On top of a mast, a level outrigger holds up the flexible conduit that brings welding wire to a moving robot. Two upright struts, 20 mm square, carry it from below; take the first strut's centre as zero, with the second at 165 mm. Two bent hooks for the conduit will be welded on at 405 and 510 mm, one underneath and one on top. The outer one runs on along the outrigger to 600 mm, where it turns down to the conduit. As the robot moves, the conduit pulls with up to 100 N in any direction across the outrigger, and it should hardly sway. Volume: 40 a year.

The pull can come from any side, so a square hollow section suits: it is equally stiff up and sideways, and its flat faces take the struts and hooks without notching. It is S235, sawn to length and welded.

The size is 20 x 20 x 2 mm, as wide as the struts. From the second strut's edge to the outer hook's tip is 425 mm. There 100 N gives 42.5 N m and 59 N/mm² in the tube, whose end moves 1.3 mm. A solid 12 mm bar weighs a sixth less per metre, but its end would move about 9 mm.

The rod is 545 mm long. It starts 15 mm before the first strut's centre, which leaves 5 mm beyond the strut for the weld, and ends at 530 mm, which gives the outer hook 20 mm to be welded along.

The part in CadQuery (millimetres):

```python
"""Mast rod, drawn upright: z = 0 is the end by the first strut, whose centre is at z = 15."""

import cadquery as cq

MAST_ROD = (20, 20, 2)
MAST_ROD_L = 545


def box_tube(size, length, corner=None):
    """Hollow section along z."""
    w, h, wall = size
    corner = corner or 1.5 * wall
    outer = cq.Workplane("XY").rect(w, h).extrude(length).edges("|Z").fillet(corner)
    inner = (
        cq.Workplane("XY")
        .rect(w - 2 * wall, h - 2 * wall)
        .extrude(length)
        .edges("|Z")
        .fillet(corner - wall)
    )
    return outer.cut(inner)


result = box_tube(MAST_ROD, MAST_ROD_L)
```
